At each corner of an ROV's frame, an arm of two plates carries a level thruster. This is the upper plate for the port bow corner; turned half round, it also serves the starboard stern.

Datum: the frame's middle, x to port, y aft, z = 0 at the deck rail's underside.

- Deck rail: 3 mm thick, over x = 73 to 100, ending at y = -237.
- Root: M4 bolts at (85, -226) and (85, -208), through the rail and a solid block whose top is at z = -2.
- Thruster block: top also at z = -2, with M4 bolts at (140.2, -223.8) and (133.3, -218.1). Its round end, which reaches 53.5 mm from the thruster's axis, rises to z = 0.5; the plate must stop short of it.
- Thruster: axis through (193, -276), level, 40° from the keel, running inboard toward the bow. Keep 46 mm away from it.
- Thrust: up to 35 N along that axis, either way. A lower plate shares it.
- Sea water; 300 a year.

Only 2 mm is free between rail and root block, yet outboard of the rail the arm can be thicker. So the plate is 5 mm phenolic laminate, routed down to a 2 mm tongue where it runs under the rail. Both root bolts clamp that tongue. The step stands 0.3 mm clear of the rail's edge, and the plate's top ends flush with the rail's.

Thrust acts 121 mm from the root bolts, a moment of 4.2 N m. Even if this plate took it all, the tongue, 37 mm wide and less its two holes, would see about 11 MPa.

From the root the outline turns 40° toward the thruster and ends square to that line, 44 mm wide and 54 mm from the thruster's axis. Its inner bends are rounded. The step is on the top face only, so a plate of the opposite hand can't be made by turning this one over. Laminate doesn't corrode, and routing needs no tool of its own.

CAD program (build123d, mm):

```python
"""Mirrored arm plate."""

from math import cos, radians, sin, tan
from build123d import *

CUT = Mode.SUBTRACT
ON = (Align.CENTER, Align.CENTER, Align.MIN)
CLEAR = {2: 2.4, 2.5: 2.9, 3: 3.4, 4: 4.5, 5: 5.5, 10: 10.2, 16: 16.2}


def polar(r, angle):
    return r * cos(radians(angle)), r * sin(radians(angle))


PAD_Z = -6
BOW_Y, STERN_Y = -228, 246
HALF_L = (STERN_Y - BOW_Y) / 2
RAIL_IN, RAIL_OUT, RAIL_T, BOLT_X = 73, 100, 3, 85
ROOT_L = 37
ROOT_BOLTS = (11, 29)
ARM_TIP_W = 44
ARM_TIP_OFF = 54
ARM_BOLTS = (74, 83)
LAP_T = 2  # the arm plate runs on under the deck as a tongue, which both root bolts clamp
H_X = 193
H_Y = 276
H_ANGLE = 40


def rounded(points):
    """A flat outline from (x, y) or (x, y, corner radius) points."""
    with BuildSketch() as outline:
        with BuildLine():
            Polyline(*[p[:2] for p in points], close=True)
        make_face()
        for x, y, r in (p for p in points if len(p) == 3):
            fillet(outline.vertices().sort_by_distance((x, y, 0))[0], r)
    return outline.sketch


def drum(d, z0, z1, mode=Mode.ADD, at=((0, 0),)):
    """Upright cylinders from z0 to z1 in the part that is being built."""
    with Locations(*[(x, y, z0) for x, y in at]):
        Cylinder(d / 2, z1 - z0, align=ON, mode=mode)


def slab(x, y, z, mode=Mode.ADD):
    """A box between two values on each axis."""
    with Locations((sum(x) / 2, sum(y) / 2, sum(z) / 2)):
        Box(abs(x[1] - x[0]), abs(y[1] - y[0]), abs(z[1] - z[0]), mode=mode)


def on_arm(off, along):
    """A point of the stern port arm, from the frame's middle: off inboard of the thruster's axis, along that axis toward the stern."""
    (nx, ny), (dx, dy) = polar(1, H_ANGLE), polar(1, H_ANGLE + 90)
    return H_X - off * nx + along * dx, H_Y - off * ny + along * dy


def knee(tip, y):
    return tip[0] - (tip[1] - y) / tan(radians(H_ANGLE)), y


TIP_IN, TIP_OUT = on_arm(ARM_TIP_OFF, -ARM_TIP_W / 2), on_arm(ARM_TIP_OFF, ARM_TIP_W / 2)
ARM_EDGE = [(*knee(TIP_IN, HALF_L - ROOT_L), 6), (*TIP_IN, 2), (*TIP_OUT, 2), (*knee(TIP_OUT, HALF_L), 4)]
ARM_OUTLINE, SEAM_X = [(RAIL_IN, HALF_L, 2), (RAIL_IN, HALF_L - ROOT_L, 2), *ARM_EDGE], RAIL_OUT + 0.3
ARM_HOLES = [on_arm(off, PAD_Z) for off in ARM_BOLTS]
ROOT_HOLES = [(BOLT_X, HALF_L - y) for y in ROOT_BOLTS]


def make_arm_plate():
    with BuildPart() as plate:
        extrude(Pos(0, 0, -LAP_T) * rounded(ARM_OUTLINE), LAP_T + RAIL_T, dir=(0, 0, 1))
        slab((0, SEAM_X), (0, 2 * HALF_L), (0, RAIL_T), CUT)
        drum(CLEAR[4], -LAP_T, RAIL_T, CUT, ARM_HOLES + ROOT_HOLES)
    return plate.part


with BuildPart() as plate:
    add(make_arm_plate())
    mirror(about=Plane.XZ, mode=Mode.REPLACE)

result = plate.part
```
